- Job: the bearing on which a suspension arm of a small tracked robot swings.
- Datum: the face of a fixed steel collar, 15 mm in diameter, z = 0, with z pointing outward.
- It turns on a fixed, greased steel journal, 8.9 mm h7, that runs from z = 0 to a washer at z = 15.1. The washer is 12 mm outside.
- Keep 0.3 to 0.5 mm of total end play between collar and washer.
- It carries a flat steel arm from z = 10.6 to 14.6, with an 11 mm H7 hole, countersunk 0.3. The arm must not come loose.
- Motion: 55° to and fro, over every bump.
- Loads: 70 N on a wheel at z = 35; with it, up to 72 N from a spring at z = 4.5 and 70 N from an end stop at z = -3.
- Room: 20 mm in diameter.
- Grit and damp grass.
- 7,200 a year.

The load hangs well outside the bearing, so I use nearly all the length between collar and washer: 14.7 mm, which leaves 0.4 of end play. The tilting moment is 70 N × 27.5 mm. Taken about 9.8 mm apart, that is 196 N at each end; the three side loads add at most 106. That averages under 5 MPa on the 9 mm bore, light for brass on greased steel.

Brass C360 turns cleanly and runs well on the steel journal. Bore and outside are made in one chucking, so they are concentric; nickel plating follows, with the bore plugged.

The arm presses onto an 11.06 mm seat against a 12.5 mm shoulder. Pressing closes the bore a little, so the 9 mm bore starts with 0.1 of play. The seat ends 0.3 beyond the arm, so the washer rubs on the hub and not on the arm. A 15 mm flange, 2.5 thick, matches the collar and spreads the thrust. Small chamfers lead both ends in.

The model, in CadQuery:

```python
"""Arm hub. Here z = 0 is the hub's flange face, 0.2 mm outside the collar's face when the end play is shared equally."""

import cadquery as cq

NUTS = {3: (5.5, 2.4, 4), 4: (7, 3.2, 5), 5: (8, 4.7, 6.2), 6: (10, 5.2, 7), 8: (13, 6.8, 9.2)}  # across flats, ISO 4032 height, lock nut height
WASHER_T = 1.6
EDGE = 0.3  # lead-in on turned pieces
TRACK_Y = 133
WHEEL_BEARING = (8, 28, 9, 15.5, 24)  # 638-2Z
HORN_WAY = 6  # between the two bearings of a wheel or idler
ARM_T = 4
WALL_Y = 96
WHEEL_OUT_Y = TRACK_Y + HORN_WAY / 2 + WHEEL_BEARING[2]
WHEEL_IN_Y = 2 * TRACK_Y - WHEEL_OUT_Y
ARM_OUT_Y = WHEEL_IN_Y - NUTS[8][1] - WASHER_T
ARM_IN_Y = ARM_OUT_Y - ARM_T
COLLAR_D, COLLAR_T, HUB_FLANGE_T = 15, 2, 2.5
JOURNAL_D = 9
END_PLAY = 0.2
HUB_D, HUB_SEAT, HUB_PRESS, HUB_PROUD = 12.5, 11, 0.06, 0.3  # the pivot's washer keeps the arm on this seat
HUB_Y = WALL_Y + COLLAR_T + END_PLAY
ARM_HUB = (JOURNAL_D, [(COLLAR_D, HUB_FLANGE_T), (HUB_D, ARM_IN_Y - HUB_Y - HUB_FLANGE_T), (HUB_SEAT + HUB_PRESS, ARM_T + HUB_PROUD)])


def bush(bore, steps):
    piece = cq.Workplane("XY")
    z = 0
    for d, length in steps:
        piece = piece.union(cq.Workplane("XY", origin=(0, 0, z)).circle(d / 2).extrude(length))
        z += length
    piece = piece.cut(cq.Workplane("XY").circle(bore / 2).extrude(z))
    return piece.faces("<Z or >Z").edges().chamfer(EDGE)


result = bush(*ARM_HUB)
```
